The front section of a plug-in fan module needs a body, open at both ends for air. Lengths are ahead of the fan's inlet face, the rest from the fan's axis.

- Rear: it slides into a collar 38.4 mm square inside, whose plate faces forward at 0.8 and whose inner bends end at 1.5. The collar has no floor of its own. The body must stop on the plate and close the floor there.
- Three M3 screws at 5.3: top centre, and both sides 11.2 below the axis.
- Fan screw heads, 5 mm across, stand at 16 x 16 in the corners, up to 2.9.
- Front: a grille laps over it, inside 38.4 square, with its bend ending at 22.
- Spring latches lie on the inner side walls, each on two 2 mm rivets 6.4 apart at 5.7, heads flush. Their teeth pass out at 14.9 to 19.2, 6.4 to 6.9 below the axis on the right and above it on the left. The latches slide in from the front.
- 50 N pull, 55 N push; 100,000 a year.

The collar and the grille both want 38.4 mm outside, and the screws want thread. I wrap the body from one blank of 1 mm galvanised sheet in a progressive die. A 0.3 mm gap at the upper right seam lets it spring into both neighbours.

The walls run from 22 back to 1.8, just clear of the collar's bends. Only the floor goes on to the plate at 0.8, out to the middle of its bends, 18.7 to each side of the axis. It is the depth stop and closes the air gap over that width. Beyond it a slit 0.5 mm wide and 1 mm long stays open at each lower corner, about 1 mm² in all, because the collar's own bend needs the room.

The upper corners are cut back to 3.2, past the fan screws' heads, where the collar's walls cover them. The same cut at the lower corners would open a hole of 5.2 x 2.4 mm in the floor at each, 25 mm² in all, and the fan would draw in air that hasn't come through the grille. But the heads reach only 18.5 from the axis and the body's inner faces lie at 18.2, so they enter the sheet by 0.3. I have pockets for them coined into the floor and the side walls, with a radius of 2.7 about the screw's axis. Each is 0.5 mm deep, 3.1 mm wide and open to the rear, and leaves 0.5 mm of sheet and 0.2 mm of air around the head. The die coins them in the flat blank and trims the rear edge afterwards, since the coining bulges it.

Sheet of 1 mm holds two turns of M3 thread, so the screw holes are drawn inward by 1.1, which makes four. The rivet holes are sunk so that the collar can pass over the heads.

Each tooth's opening is 3.1 mm high and runs out to the front edge, because the latch slides in from there with its tooth already standing out. The left opening is the right one turned about the axis.

CAD program (CadQuery, mm):

```python
"""Sleeve."""

import cadquery as cq

HALF = 20  # half the width over the sheet metal
T, BEND = 0.8, 0.7  # sheet and inside bend radius of grille and collar
THICK, THICK_BEND = 1, 0.8  # the same of the sleeve
ZONE = T + BEND
COLLAR_H = 1.1  # of the sleeve's drawn and tapped collars
SCREW_Y, SIDE_SCREW_Z, M3 = -5.3, -11.2, 3
SLEEVE = HALF - T  # half its width outside
SLEEVE_REAR, SEAM = -1.8, 0.3  # its end, and the gap at its seam that lets it spring into collar and grille
HEAD_ROOM, HEAD_CORNER = 3.2, 14  # room for the fan screws' heads: the upper corners stand back from them
FAN_PITCH, HEAD_POCKET_R = 32, 2.7  # the lower corners have coined pockets for them
GRILLE_Y = -23.5
WINDOW_Y, WINDOW_Z = (-19.8, -13.6), (-8, -4.9)
PIN_Y = -5.7
PIN_PITCH = 6.4
PIN_SINK = (3.5, 2.1)

SCREW_SEATS = [
    ("XY", (0, SCREW_Y, SLEEVE)),
    ("YZ", (SLEEVE, SCREW_Y, SIDE_SCREW_Z)),
    ("ZY", (-SLEEVE, SCREW_Y, SIDE_SCREW_Z)),
]
PIN_SEATS = [("YZ", (SLEEVE, PIN_Y, 0)), ("ZY", (-SLEEVE, PIN_Y, 0))]


def square_bar(half_width, radius, length):
    """Square bar from the sleeve's rear end forward, rounded at all corners but the seam's."""
    return (
        cq.Workplane("XZ", origin=(0, SLEEVE_REAR, 0))
        .rect(2 * half_width, 2 * half_width)
        .extrude(length)
        .edges("|Y")
        .edges("<X or <Z")
        .fillet(radius)
    )


def latch_window(front):
    """Window of the right latch."""
    return (
        cq.Workplane("YZ", origin=(HALF, (front + WINDOW_Y[1]) / 2, sum(WINDOW_Z) / 2))
        .rect(WINDOW_Y[1] - front, WINDOW_Z[1] - WINDOW_Z[0])
        .extrude(-T - THICK)
        .edges("|X")
        .fillet(0.6)
    )


half, front = SLEEVE - THICK / 2, GRILLE_Y + ZONE
inside = SLEEVE - THICK
length = SLEEVE_REAR - front

sleeve = square_bar(SLEEVE, THICK_BEND + THICK, length).cut(square_bar(inside, THICK_BEND, length))
seam = (
    cq.Workplane("XZ", origin=(0, SLEEVE_REAR, 0))
    .polyline([
        (inside, inside - SEAM),
        (HALF, inside - SEAM),
        (HALF, HALF),
        (half, HALF),
        (half, inside),
        (inside, inside),
    ])
    .close()
    .extrude(length)
)
sleeve = sleeve.cut(seam)

# open under the grille's lap, where the teeth go in
window = latch_window(GRILLE_Y)
sleeve = sleeve.cut(window)
sleeve = sleeve.cut(window.rotate((0, 0, 0), (0, 1, 0), 180))  # the left latch is the right one turned over about the fan's axis

# only at the top, where the collar covers the corners
head_room = (
    cq.Workplane("XZ")
    .center(0, (HEAD_CORNER + HALF) / 2)
    .rarray(HEAD_CORNER + HALF, HEAD_CORNER + HALF, 2, 1)
    .rect(HALF - HEAD_CORNER, HALF - HEAD_CORNER)
    .extrude(HEAD_ROOM)
)
sleeve = sleeve.cut(head_room)

# the floor runs on to the collar's plate, out to the middle of its bends: a depth stop that shuts the air out
run_on = SLEEVE_REAR + T  # negative, so the bars run rearward
below = (
    cq.Workplane("XZ")
    .polyline([(0, 0), (HALF, -HALF), (-HALF, -HALF)])
    .close()
    .extrude(HEAD_ROOM)
)
floor = (
    square_bar(SLEEVE, THICK_BEND + THICK, run_on)
    .cut(square_bar(inside, THICK_BEND, run_on))
    .intersect(below)
)
sleeve = sleeve.union(floor)

# coined pockets for the lower fan screws' heads, in floor and side walls
pockets = (
    cq.Workplane("XZ")
    .pushPoints([(-FAN_PITCH / 2, -FAN_PITCH / 2), (FAN_PITCH / 2, -FAN_PITCH / 2)])
    .circle(HEAD_POCKET_R)
    .extrude(HEAD_ROOM)
)
sleeve = sleeve.cut(pockets)

for plane, origin in SCREW_SEATS:
    seat = cq.Workplane(plane, origin=origin)
    sleeve = sleeve.union(seat.circle((M3 + THICK) / 2).extrude(-THICK - COLLAR_H))
    sleeve = sleeve.cut(seat.circle(M3 / 2).extrude(-THICK - COLLAR_H))

for plane, origin in PIN_SEATS:
    sleeve = (
        sleeve.copyWorkplane(cq.Workplane(plane, origin=origin))
        .pushPoints(
            [(0, -PIN_PITCH / 2), (0, PIN_PITCH / 2)]
            if plane == "YZ"
            else [(-PIN_PITCH / 2, 0), (PIN_PITCH / 2, 0)]
        )
        .cskHole(PIN_SINK[1], PIN_SINK[0], 90, depth=THICK)
    )

result = sleeve
```
